Design the V-0 case, open at the top for a film lid, that holds a 27 g pouch cell (44 x 60 x 4.5 mm, which swells with age and bears a 0.3 mm film thermistor) and, in front of it, a 41 x 21.4 x 0.8 mm board whose three wires leave downwards in a row across the case, 3.6 mm apart, the middle one at (-3, 12). It must unscrew from above for recycling, from M3 posts 5.4 mm in diameter at (19.3, 16), top z 9.1, and (-24, 100), top z 9, and may also rest on a steel floor at z 4.1 in front of y 20 and on a circuit board at z 6.6 behind y 28, whose parts reach z 9.5. Neighbours limit it to x -31.4 to 25.9, y 7.1 to 96.9 (its fixings may pass below z 15) and z 19; x is from the module's centre, y from its front face, and 20,000 are made a year.

Lugs, feet and ribs in one piece call for an injection moulding, here PC-ABS V-0 with 1.2 mm walls and 1° of draft. The case is 54 x 88.5 mm and runs from z 10 to 17.5. That leaves 6.3 mm inside, so the 4.5 mm cell, with a 0.3 mm thermistor on top, can swell by 1.5 mm before it meets the lid.

Two ribs locate the cell with 0.6 mm of play a side. They rise to the rim, so they also carry the film.

The front right corner is cut out, so a screwdriver reaches the front post from above. Two lugs take the screws, and the line between them passes about 3 mm from the cell's middle, so the case has little tendency to tip. Three feet, two on the left and one on the right, take what remains. Each lug has two gussets, because a plain tongue 1.5 mm thick would crack first at the wall. A slot in the floor lets the wires out.

The model, in FreeCAD:

```python
"""Tray."""

import math

import FreeCAD as App
import Part
from FreeCAD import Vector

DRAFT = 1
SHEET = 1
FLOOR_Z = 1
TONGUE_Z = 3.1
CHARGER_Z = 5
CHARGER_T = 1.6
CHARGER_TOP = CHARGER_Z + CHARGER_T
TRAY_X, TRAY_W, TRAY_Y0, TRAY_Y1, STEP_X, STEP_Y = -3, 54, 7.5, 96, 15.3, 30.5
TRAY_Z = 10
TRAY_TOP = 17.5
TRAY_WALL = 1.2
TRAY_R = 1.5
TRAY_LEFT, TRAY_RIGHT, TRAY_FLOOR = TRAY_X - TRAY_W / 2, TRAY_X + TRAY_W / 2, TRAY_Z + TRAY_WALL
TRAY_OUTLINE = [(TRAY_LEFT, TRAY_Y0), (STEP_X, TRAY_Y0), (STEP_X, STEP_Y), (TRAY_RIGHT, STEP_Y),
                (TRAY_RIGHT, TRAY_Y1), (TRAY_LEFT, TRAY_Y1)]
ROOM_OUTLINE = [(TRAY_LEFT + TRAY_WALL, TRAY_Y0 + TRAY_WALL), (STEP_X - TRAY_WALL, TRAY_Y0 + TRAY_WALL),
                (STEP_X - TRAY_WALL, STEP_Y + TRAY_WALL), (TRAY_RIGHT - TRAY_WALL, STEP_Y + TRAY_WALL),
                (TRAY_RIGHT - TRAY_WALL, TRAY_Y1 - TRAY_WALL), (TRAY_LEFT + TRAY_WALL, TRAY_Y1 - TRAY_WALL)]
LUG_W, LUG_REACH, LUG_TOP, LUG_HOLE, RIB_T, GUSSET_H = 9, 4, 10.6, 3.5, 1, 3
FRONT_POST_L = 6
REAR_POST_L = 8
FRONT_LUG, REAR_LUG = (STEP_X + LUG_REACH, 16), (-24, TRAY_Y1 + LUG_REACH)
FOOT_L, FEET = 6, [(-1, 16, TONGUE_Z + SHEET), (-1, 60, CHARGER_TOP), (1, 80, CHARGER_TOP)]  # side, y, z of the sole
CELL_W = 44
CELL_L = 56
CELL_Y = 37.5
CELL_PLAY, CELL_MIDDLE = 0.6, CELL_Y + CELL_L / 2  # between two ribs, which also bear the film lid
LEAD_Y = 12
LEAD_PITCH = 3.6


def rounded(points, radius, z, spread=0):
    """A closed outline with rounded corners, moved outward by spread."""
    corners = []
    for i, point in enumerate(points):
        corner = Vector(*point, z)
        back = (Vector(*points[i - 1], z) - corner).normalize()
        ahead = (Vector(*points[(i + 1) % len(points)], z) - corner).normalize()
        centre = corner + (back + ahead) * radius
        r = radius + spread if ahead.cross(back).z > 0 else radius - spread
        corners.append((centre - ahead * r, centre - (back + ahead).normalize() * r, centre - back * r))
    edges = []
    for i, (start, middle, end) in enumerate(corners):
        edges.append(Part.Arc(start, middle, end).toShape())
        edges.append(Part.LineSegment(end, corners[(i + 1) % len(corners)][0]).toShape())
    return Part.Wire(edges)


def slot(length, width, z=0):
    """A slot outline along y, centred on the z axis."""
    r, y = width / 2, (length - width) / 2
    return Part.Wire([
        Part.LineSegment(Vector(r, -y, z), Vector(r, y, z)).toShape(),
        Part.Arc(Vector(r, y, z), Vector(0, y + r, z), Vector(-r, y, z)).toShape(),
        Part.LineSegment(Vector(-r, y, z), Vector(-r, -y, z)).toShape(),
        Part.Arc(Vector(-r, -y, z), Vector(0, -y - r, z), Vector(r, -y, z)).toShape(),
    ])


def drafted_slot(length, width, height, draft):
    """Stands on z = 0, or hangs under it, and narrows toward its free end."""
    inset = 2 * abs(height) * math.tan(math.radians(draft))
    return Part.makeLoft([slot(length, width), slot(length - inset, width - inset, height)], True, True)


def lug(thickness):
    """Hangs under z = 0 about its screw, with two gussets to the tray's wall, which lies toward +x."""
    arm = Part.makeBox(LUG_REACH + 2 * TRAY_WALL, LUG_W, thickness, Vector(0, -LUG_W / 2, -thickness))
    piece = (
        Part.makeCylinder(LUG_W / 2, thickness, Vector(0, 0, -thickness))
        .fuse(arm)
        .cut(Part.makeCylinder(LUG_HOLE / 2, thickness, Vector(0, 0, -thickness)))
    )
    gussets = []
    for side in (-1, 1):
        y = side * (LUG_W - RIB_T) / 2 - RIB_T / 2
        outline = Part.makePolygon([Vector(0, y, 0), Vector(LUG_REACH, y, 0), Vector(LUG_REACH, y, GUSSET_H),
                                    Vector(0, y, 0)])
        gussets.append(Part.Face(outline).extrude(Vector(0, RIB_T, 0)))
    return piece.multiFuse(gussets).removeSplitter()


height = TRAY_TOP - TRAY_Z
slope = math.tan(math.radians(DRAFT))
room = Part.makeLoft([
    rounded(ROOM_OUTLINE, TRAY_R / 2, TRAY_TOP),
    rounded(ROOM_OUTLINE, TRAY_R / 2, TRAY_FLOOR, -(height - TRAY_WALL) * slope),
], True, True)
floor_edges = [edge for edge in room.Edges if edge.BoundBox.ZMax < TRAY_FLOOR + 0.1]
room = room.makeFillet(TRAY_WALL / 3, floor_edges)
# the outline holds at the rim, and the walls widen downward
tray = Part.makeLoft([
    rounded(TRAY_OUTLINE, TRAY_R, TRAY_TOP),
    rounded(TRAY_OUTLINE, TRAY_R, TRAY_Z, height * slope),
], True, True).cut(room)

parts = []
for side in (-1, 1):
    rib = drafted_slot(CELL_L - FOOT_L, RIB_T, height - TRAY_WALL, DRAFT / 2)
    x = TRAY_X + side * (CELL_W + 2 * CELL_PLAY + RIB_T) / 2
    parts.append(rib.translated(Vector(x, CELL_MIDDLE, TRAY_FLOOR)))
for side, y, sole in FEET:
    foot = drafted_slot(FOOT_L, TRAY_WALL, sole - TRAY_Z, DRAFT)
    parts.append(foot.translated(Vector(TRAY_X + side * (TRAY_W / 2 - TRAY_WALL), y, TRAY_Z)))
for at, angle, seat in ((FRONT_LUG, 180, TONGUE_Z + FRONT_POST_L), (REAR_LUG, -90, FLOOR_Z + REAR_POST_L)):
    piece = lug(LUG_TOP - seat)
    piece.Placement = App.Placement(Vector(*at, LUG_TOP), App.Rotation(Vector(0, 0, 1), angle))
    parts.append(piece)
tray = tray.multiFuse(parts)
leads = Part.Face(slot(2 * LEAD_PITCH + 4, 4)).extrude(Vector(0, 0, TRAY_WALL))
leads.Placement = App.Placement(Vector(TRAY_X, LEAD_Y, TRAY_Z), App.Rotation(Vector(0, 0, 1), 90))
tray = tray.cut(leads).removeSplitter()

result = tray
Part.show(result)
```
